Design the shaft that carries the spinning half of a drone's motor and centres its propeller.

All heights are from the lower face of the lower bearing, upward:
- 0 to 6 mm: lower bearing, 10 mm bore, its outer ring pressed into the fixed part.
- 6 to 25 mm: loose spacer between the inner rings.
- 25 to 31 mm: upper bearing, 10 mm bore, whose outer ring floats. Each bearing may have only one tight ring.
- 33 to 41 mm: aluminium rotor bell, 13 mm bore.
- 41 to 48 mm: propeller hub, 16 mm bore, lying on the bell and screwed to it. Those screws carry the torque.
- An M4 screw with a thick washer closes the stack from below and must clamp the inner rings.

The propeller pulls upward with up to 118 N at 6,200 rpm. Rain and spray mist reach the shaft. Yearly need: 18,000.

The pull runs upward through the bell, so the shaft gets a head above it. The head is 15.96 mm across and can't pass the bell's 13 mm bore, so the thrust doesn't hang on a press fit. The same head centres the propeller hub and stops 1 mm below its top.

Below the head, a 13.04 mm seat presses into the bell. Its lower end forms a shoulder at 31 mm, against the upper bearing's inner ring. The journal there is 10.005 mm and tight, because that bearing's outer ring floats. The lower journal is 9.992 mm, a sliding fit, since that bearing is already tight outside.

The shaft ends 0.3 mm inside the lower bearing. The washer therefore bears on the inner ring and clamps rings and spacer up to the shoulder. The M4 thread is 8.5 mm deep.

I turn it from stainless 303, which cuts freely and needs no coating on its fits. Journals, seat and thread come from one chucking, so they run true.

The part in CadQuery (millimetres):

```python
"""Rotor shaft. z points up; the lower face of the lower bearing, the brief's zero, lies at z = 11."""

import cadquery as cq

LEAD_IN = 0.5
BEARING_BORE = 10
BEARING_Z = (11, 36)
TIGHT_JOURNAL = BEARING_BORE + 0.005
SLIP_JOURNAL = BEARING_BORE - 0.008
BELL_Z = 42
BELL_TOP = 52
SHAFT_SEAT, SHAFT_HEAD, SHAFT_THREAD, SHAFT_SHORT, PRESS = 13, 16, 8.5, 0.3, 0.04
PROP_HUB_T = 7


def drilled(d, z, depth):
    """A hole with the drill's point; depth is that of the full diameter."""
    return (
        cq.Workplane("XZ", origin=(0, 0, z))
        .polyline([(0, 0), (d / 2, 0), (d / 2, depth), (0, depth + 0.3 * d)])
        .close()
        .revolve(360, (0, 0, 0), (0, 1, 0))
    )


def tapped(d, pitch, z, depth):
    thread = cq.Workplane("XY", origin=(0, 0, z)).circle(d / 2).extrude(depth)
    return thread.union(drilled(d - pitch, z, depth + 2 * pitch))


SHAFT_END, SHAFT_TOP = BEARING_Z[0] + SHAFT_SHORT, BELL_TOP + PROP_HUB_T - 1
SHAFT_OUTSIDE = [(BEARING_BORE / 2 - LEAD_IN, SHAFT_END), (SLIP_JOURNAL / 2, SHAFT_END + LEAD_IN), (SLIP_JOURNAL / 2, BEARING_Z[1] - 1),
                 (TIGHT_JOURNAL / 2, BEARING_Z[1]), (TIGHT_JOURNAL / 2, BELL_Z),
                 ((SHAFT_SEAT + PRESS) / 2 - 0.3, BELL_Z), ((SHAFT_SEAT + PRESS) / 2, BELL_Z + 0.8), ((SHAFT_SEAT + PRESS) / 2, BELL_TOP),
                 (SHAFT_HEAD / 2 - 0.02, BELL_TOP), (SHAFT_HEAD / 2 - 0.02, SHAFT_TOP - LEAD_IN), (SHAFT_HEAD / 2 - 0.52, SHAFT_TOP)]

result = (
    cq.Workplane("XZ")
    .polyline([(0, SHAFT_END), *SHAFT_OUTSIDE, (0, SHAFT_TOP)])
    .close()
    .revolve(360, (0, 0, 0), (0, 1, 0))
    .cut(tapped(4, 0.7, SHAFT_END, SHAFT_THREAD))
)
```
